Two steel side plates stand 23 mm apart on either side of a small motor, and this piece ties them together at their free end, held by an M2 screw that reaches 3 mm in from each plate. Measured from the left plate's inner face, a stainless steel link 0.8 mm thick, with an eye of 3.7 mm, pulls on it 2.1 mm in with 23 N and turns through a few degrees at each release; the motor's case lies 3.5 mm from the axis. It works dry in an open, dusty core, and twelve a year are required.

The link's eye turns on this bar without oil, and stainless steel would gall on stainless. Brass doesn't, and it turns and taps easily, so the bar is turned from C360. Nickel covers the rest but not the journal and threads.

At the left end a journal of 3.62 mm gives the eye 0.08 mm of play. It is 2.9 mm long, so the link can settle sideways between the plate and the shoulder. The pressure is low: 23/(3.62 × 0.8) = 8 MPa. Since the journal is at the end, the eye slips on before the bar goes in between the plates.

The rest is 4.5 mm thick. That leaves 1.25 mm to the motor's case. The wall round the M2 threads is 1.25 mm here and 0.8 mm in the journal. The threads are 5 mm deep in 7 mm drillings, so the screws, 3 mm in, never bottom. The ends are square to the axis, because the 23 mm length sets the plates' distance.

The model, in OpenSCAD:

```openscad
// Cradle bar.

$fn = 96;

MOTOR_D = 23;
BAR_D = 4.5;
BAR_JOURNAL = 3.7;
BAR_PLAY = 0.08;
BAR_NECK = 2.9;
BAR_THREAD = 5;
BAR_DRILL = 7;
eps = 0.01;

// Threaded hole going down from the origin
module screw_hole() {
    translate([0, 0, -BAR_THREAD])
        cylinder(r = 1, h = BAR_THREAD + eps);  // M2
    translate([0, 0, -BAR_DRILL])
        cylinder(r = 0.8, h = BAR_DRILL + eps);
}

module bar() {
    difference() {
        union() {
            cylinder(d = BAR_JOURNAL - BAR_PLAY, h = BAR_NECK + eps);
            translate([0, 0, BAR_NECK])
                cylinder(d = BAR_D, h = MOTOR_D - BAR_NECK);
        }
        // One hole in each end
        translate([0, 0, MOTOR_D])
            screw_hole();
        rotate([180, 0, 0])
            screw_hole();
    }
}

bar();
```
